- Job: the housing wall of a motorised camera head. It joins two end covers and carries the tilt drive and two battery trays.
- Datum: centre of the lower end; x across, y to the back, z up.
- Covers: 86 x 97 mm, corners R15, 91 apart. Four M4 screws each at (±34, ±39.5). Locating ribs, outer faces at x = ±40.7.
- Tilt drive, inside the front (y = -48.5): axis at z = 67.5; spigot 38.96 across and 2.7 long; four M3 screws from outside at x = ±18.5, z = 67.5 ± 16; an M3 stop screw at z = 45.
- Trays, flush in the back: 66 x 42 x 5, centres at z = 45.5 ± 21.2. From each centre: M2 screws at (12, -13) and (-20, 13); live tails 2.4 wide, 5 long, at (26.8, ±9); a latch 12 wide, from x = -4 to -30, dips 2 mm; the stub of the moulding gate is on the underside, at (11, 0).
- Load: 49 N, 136 mm in front of the face.
- 1,200 a year, seen from all sides.

The section is the same from end to end, so I use a hollow extrusion in 6061-T6, sawn and milled to 91 mm. At 1,200 a year the die pays for itself, and the four columns for the M4 screws come with the section.

The walls differ because their jobs do. The sides are 2 mm, which leaves the covers' ribs 0.3 mm of play. The front is 3.5 mm: it takes the whole 2.7 mm spigot in a 39 mm hole, and countersunk M3 heads. The payload's moment there is 49 N x 136 mm = 6.7 N m.

The back is 8.5 mm, since the trays sit in a recess 5.6 mm deep. That leaves 2.9 mm for the M2 threads. Pockets 2.1 mm deep give the latches room to dip, over a skin of 0.8 mm. The live tails pass through 5 mm holes, with 1.3 mm of air on either side.

CAD program (build123d, mm):

```python
"""Body. Z = 0 is the underside of the lower cover, 6.5 below the body's lower end."""

import math
from build123d import *

PITCH = {2: 0.4, 2.5: 0.45, 3: 0.5, 4: 0.7}
CLEARANCE = {2: 2.2, 2.5: 2.7, 3: 3.4, 4: 4.5}
COUNTERSINK = 2.24
DRILLED_PAST = 2  # pitches of drilled hole under a blind thread
LEAD_IN = 0.3
BODY_W, BODY_L, BODY_R = 86, 97, 15
BODY_H = 104
TILT_HEIGHT = 74
COVER_T = 6.5
SEAM = 0.3
SIDE_WALL = 2
HUB_WALL = 3.5
BACK_WALL = 8.5
COLUMN_R = 3.5
CAVITY_R = 3
CORNER_X = 34
CORNER_Y = 39.5
CORNER_THREAD = 9
CORNERS = [(i * CORNER_X, j * CORNER_Y) for i, j in ((1, 1), (-1, 1), (-1, -1), (1, -1))]
PACK_L, PACK_W, PACK_SLIDE, PACK_PLAY = 56.8, 38.4, 6, 0.2
BAY_R = 3.5
BAY_WALL = 1.6
BAY_L, BAY_W = PACK_L + PACK_SLIDE + 2 * BAY_WALL, PACK_W + 2 * PACK_PLAY + 2 * BAY_WALL
BAY_SUNK = 5.6
BAY_PLAY = 0.2
BAY_PITCH = 42.4
BAY_SCREWS = [(-12, -13), (20, 13)]
LATCH_L = 26
LATCH_W = 12
LATCH_GAP = 1.1
LATCH_FACE, LATCH_TIP = (PACK_L - PACK_SLIDE) / 2 + PACK_PLAY, (PACK_L + PACK_SLIDE) / 2 - LATCH_GAP
LATCH_ROOM, LATCH_ROOM_R = 2.1, 2.6  # the latch's tip dips 2 into the body
GATE_AT, GATE_ROOM_L = (-11, 0), 24  # the bay's gate is on its underside, over a pocket in the body
TAIL_W = 2.4
TAIL_HOLE = 5
BLADES = [(-LATCH_FACE - TAIL_W / 2, y) for y in (-9, 9)]
PILOT_D = 39
MOUNT_HOLES = [(16, 18.5), (-16, 18.5), (-16, -18.5), (16, -18.5)]
STOP_R = 22.5
STOP_AT = (-STOP_R, 0)  # the stop screw; like MOUNT_HOLES, (z, x) from the tilt axis
SUBTRACT = Mode.SUBTRACT


def level(z):
    return Plane.XY.offset(z)


def under(z):
    """The plane at z, seen from below, with x and y exchanged."""
    return Plane((0, 0, z), x_dir=(0, 1, 0), z_dir=(0, 0, -1))


def facing(way, origin):
    """The plane through origin that faces along +y (way 1) or -y (way -1)."""
    return Plane(origin, x_dir=(1, 0, 0), z_dir=(0, way, 0))


def swapped(points):
    return [(y, x) for x, y in points]


def wrapped(circles):
    """The face inside a cord laid anticlockwise round circles (x, y, r); it passes a negative r on the other side."""
    ways = []
    for (x0, y0, r0), (x1, y1, r1) in zip(circles, circles[1:] + circles[:1]):
        ratio = (r0 - r1) / math.hypot(x1 - x0, y1 - y0)
        ways.append(math.atan2(y1 - y0, x1 - x0) - math.acos(ratio if abs(ratio) < 1 - 1e-9 else round(ratio)))
    on = lambda c, a: Vector(c[0] + c[2] * math.cos(a), c[1] + c[2] * math.sin(a))
    edges = []
    for k, circle in enumerate(circles):
        a, b = ways[k - 1], ways[k]
        if circle[2]:
            turn = (b - a) % math.tau if circle[2] > 0 else -((a - b) % math.tau)
            edges.append(Edge.make_three_point_arc(on(circle, a), on(circle, a + turn / 2), on(circle, b)))
        start, end = on(circle, b), on(circles[(k + 1) % len(circles)], b)
        if (end - start).length > 1e-5:
            edges.append(Edge.make_line(start, end))
    return Face(Wire(edges))


def drilled(plane, points, d, depth):
    with Locations(plane), Locations(*points):
        Cylinder(d / 2, depth, align=(Align.CENTER, Align.CENTER, Align.MAX), mode=SUBTRACT)


def tapped(plane, points, size, depth):
    """Blind threads, drilled on at the core size."""
    drilled(plane, points, size, depth)
    drilled(plane, points, size - PITCH[size], depth + DRILLED_PAST * PITCH[size])


def led_in(plane, points, d, width=LEAD_IN):
    """A 45 degree chamfer at the mouths of holes."""
    with Locations(plane), Locations(*points):
        Cone(d / 2 - 0.1, d / 2 + width, width + 0.1, align=(Align.CENTER, Align.CENTER, Align.MAX), mode=SUBTRACT)


def countersunk(plane, points, size, depth):
    drilled(plane, points, CLEARANCE[size], depth)
    led_in(plane, points, CLEARANCE[size], (COUNTERSINK * size - CLEARANCE[size]) / 2)


def rim(part, axis, end):
    """The outer edges of the face at one end of an axis."""
    return part.faces().sort_by(axis)[end].outer_wire().edges()


def cavity(grow=0.0, r=CAVITY_R):
    """The room inside the body, between the four screw columns."""
    side, reach, circles = BODY_W / 2 - SIDE_WALL - r, r + COLUMN_R, []
    for x, y in CORNERS:
        end = BODY_L / 2 - (BACK_WALL if y > 0 else HUB_WALL) - r
        at_side = (side, CORNER_Y - math.sqrt(reach**2 - (CORNER_X - side) ** 2), r + grow)
        at_end = (CORNER_X - math.sqrt(reach**2 - (CORNER_Y - end) ** 2), end, r + grow)
        corner = [at_side, (CORNER_X, CORNER_Y, grow - COLUMN_R), at_end][:: 1 if x * y > 0 else -1]
        circles += [(math.copysign(u, x), math.copysign(v, y), radius) for u, v, radius in corner]
    return wrapped(circles)


HUB_FACE, BACK = facing(-1, (0, -BODY_L / 2, TILT_HEIGHT)), facing(1, (0, BODY_L / 2, BODY_H / 2))
BAY_SEAT = Plane(BACK.offset(-BAY_SUNK).origin, x_dir=(-1, 0, 0), z_dir=(0, 1, 0))  # its x runs toward -X, so the live tails lie at +X
BAY_CENTRES = (-BAY_PITCH / 2, BAY_PITCH / 2)
in_bays = lambda points: [(x, y + centre) for centre in BAY_CENTRES for x, y in points]


def latch_rooms():
    """Under each bay, one pocket for its latch and one for its gate's vestige."""
    with BuildSketch(BAY_SEAT) as sketch:
        with Locations(*in_bays([(LATCH_TIP + LATCH_GAP, 0)])):
            RectangleRounded(LATCH_L + LATCH_GAP, LATCH_W + 2 * LATCH_GAP, LATCH_ROOM_R, align=(Align.MAX, Align.CENTER))
        with Locations(*in_bays([GATE_AT])):
            RectangleRounded(GATE_ROOM_L, LATCH_W + 2 * LATCH_GAP, LATCH_ROOM_R)
    return sketch.sketch


rooms = latch_rooms()
with BuildPart() as body:
    with BuildSketch(level(COVER_T)):
        RectangleRounded(BODY_W, BODY_L, BODY_R)
        add(cavity(), mode=SUBTRACT)
    extrude(amount=BODY_H - 2 * COVER_T)
    chamfer(rim(body, Axis.Z, 0) + rim(body, Axis.Z, -1), SEAM)
    tapped(level(BODY_H - COVER_T), CORNERS, 4, CORNER_THREAD)
    tapped(under(COVER_T), swapped(CORNERS), 4, CORNER_THREAD)
    drilled(HUB_FACE, [(0, 0)], PILOT_D, HUB_WALL)
    countersunk(HUB_FACE, swapped(MOUNT_HOLES), 3, HUB_WALL)
    drilled(HUB_FACE, swapped([STOP_AT]), CLEARANCE[3], HUB_WALL)
    with BuildSketch(BACK):
        RectangleRounded(BAY_L + 2 * BAY_PLAY, BAY_PITCH + BAY_W + 2 * BAY_PLAY, BAY_R)
    extrude(amount=-BAY_SUNK, mode=SUBTRACT)
    extrude(rooms, amount=-LATCH_ROOM, mode=SUBTRACT)
    drilled(BAY_SEAT, in_bays(BAY_SCREWS), 2, BACK_WALL - BAY_SUNK)
    drilled(BAY_SEAT, in_bays(BLADES), TAIL_HOLE, BACK_WALL - BAY_SUNK + 2)

result = body.part
```
